Grip rollers on a tyre gripper are held at both ends, and this part holds one end. A gripper has four rollers, so we need eight each, 1,600 a year.

The jaw is a weldment of mild steel. With the roller's axis as datum, its upright plate stands 48 mm away and carries the part. The roller is 52 mm in diameter and 156 mm long, with an M10 thread in each end face. It doesn't turn, and must come off for replacement.

The tyre presses on the roller from the side away from the plate, with about 880 N. Only the roller may touch the tyre, even when the tread bulges.

The tyre decides the outline. The eye has a 20 mm radius round the roller's axis, so it stays 6 mm behind the roller's surface and a bulging tread doesn't reach it. From there the sides run straight to a foot 40 mm wide on the jaw plate.

An 11 mm hole takes an M10 screw into the roller's end, so the roller comes out without touching the weld.

Half of 880 N is a small load: even if all 440 N acted sideways, it would give 440 x 48 / 5,333 mm³ = 4 MPa at the foot. The 20 mm thickness is there for welding: it gives a long foot to set square against the plate, and a 20 mm fillet up each side. The upper lugs have room for a fillet all round. The lower lugs' underside is only 1 mm above the plate's lower end, so they get none there and are welded on the other three sides. That is enough: the side fillets, 40 mm apart, would take the same bending alone with 440 x 48 / 40 = 528 N each, or 9 MPa on a 3 mm throat.

I mill it from S235, which welds to the jaw, and tumble it to take off the burrs. It is painted with the finished jaw.

The part in CadQuery (millimetres):

```python
"""Roller lug."""

import cadquery as cq

JAW_X = 460
ROLLER_X = 412
LUG_T = 20
CLEARANCE = {3: 3.4, 4: 4.5, 5: 5.5, 6: 6.6, 8: 9, 10: 11, 12: 13.5, 16: 17.5, 20: 24}

result = (
    cq.Workplane("XY")
    .moveTo(0, -20)
    .lineTo(JAW_X - ROLLER_X, -20)
    .lineTo(JAW_X - ROLLER_X, 20)
    .lineTo(0, 20)
    .threePointArc((-20, 0), (0, -20))
    .close()
    .extrude(LUG_T)
    .edges("|Z and >X")
    .fillet(1)
    .faces(">Z")
    .workplane(origin=(0, 0, LUG_T))
    .hole(CLEARANCE[10])
)
```
